Twelve teeth of a 200 V servo motor each carry one coil; four in series make a phase. Design the coil for one tooth. Datum: the motor's axis and the core's front end, with the tooth along +y.

- 40 turns, at most 0.17 ohm at 20 °C.
- 5.4 A continuous, 16.9 A for 3 s; winding at 145 °C.
- The insulated tooth is 6.9 mm wide and 38 mm long, with half-round ends. Wire may lie between y = 22.3 and 33.3 mm.
- The next tooth stands at 30° and carries the same coil; the two may not touch.
- Both ends rise at the rear through a circuit board, whose faces lie 45.5 and 47.1 mm from the datum, and are soldered there.

360,000 coils are needed a year.

Resistance and the wedge-shaped slot pull against each other: thick wire lowers the first and fills the second. Copper wire of 0.8 mm, 0.83 mm over its enamel, satisfies both. A mean turn is about 107 mm, so 40 turns take 4.3 m and have 0.0172 × 4.3 / 0.503 = 0.15 ohm.

The wire is wound straight onto the insulated tooth at a pitch of 0.84 mm, in four layers. The first fills the tooth's length. The third and fourth stop short of the foot, where the slot narrows. That leaves about 0.8 mm to the neighbouring coil at the closest place.

Start and finish both lie near the yoke, one on each side of the tooth. They run straight up through the board and stand 0.7 mm above it for soldering.

The model, in CadQuery:

```python
"""Coil."""

import cadquery as cq

SHEET_T = 0.5
SHEETS = 76
CORE_L = SHEETS * SHEET_T  # stacked to this length within 0.25, varnish included, by adding or dropping sheets
OUTER_GUIDE_H = 7.5
ENAMELLED_D = 0.83
WIRE_PITCH = 0.84
FIRST_LAYER_X = 3.87
FIRST_ROW_Y = 32.88
RIDE_OVER = 0.65
BOARD_T = 1.6
TAIL_OUT = 0.7


def coil_runs():
    """The straight runs of wire in the two slots, in the order of winding, as (x, y, how far the bend after it rides over)."""
    turns = ([(0, 0, row) for row in range(12)] + [(0, 1, 12)] + [(1, 1, row) for row in range(11, 1, -1)] + [(1, 2, 1)]
             + [(2, 2, row) for row in range(2, 11)] + [(3, 3, row) for row in range(7, 0, -1)])
    runs = []
    for (left, right, row), following in zip(turns, turns[1:] + turns[-1:]):
        y = FIRST_ROW_Y - row * WIRE_PITCH
        runs += [(-FIRST_LAYER_X - left * WIRE_PITCH, y, 0), (FIRST_LAYER_X + right * WIRE_PITCH, y, RIDE_OVER * (abs(following[2] - row) > 1))]
    return runs


def coil_stations():
    """Where each straight run starts and ends; both tails rise through the winding board."""
    runs, tail = coil_runs(), CORE_L + OUTER_GUIDE_H + BOARD_T + TAIL_OUT
    ends = [tail] + [CORE_L + run[2] if k % 2 else 0 for k, run in enumerate(runs[:-1])] + [tail]
    return [(cq.Vector(x, y, ends[k]), cq.Vector(x, y, ends[k + 1])) for k, (x, y, _) in enumerate(runs)]


stations = coil_stations()
edges = []
for (start, end), following in zip(stations, stations[1:]):
    edges.append(cq.Edge.makeLine(start, end))
    edges.append(cq.Edge.makeTangentArc(end, end - start, following[0]))
edges.append(cq.Edge.makeLine(*stations[-1]))
wire = cq.Wire.assembleEdges(edges)

coil = (
    cq.Workplane(cq.Plane(origin=stations[0][0], xDir=(1, 0, 0), normal=(0, 0, -1)))
    .circle(ENAMELLED_D / 2)
    .sweep(wire, transition="transformed")
)

result = coil
```
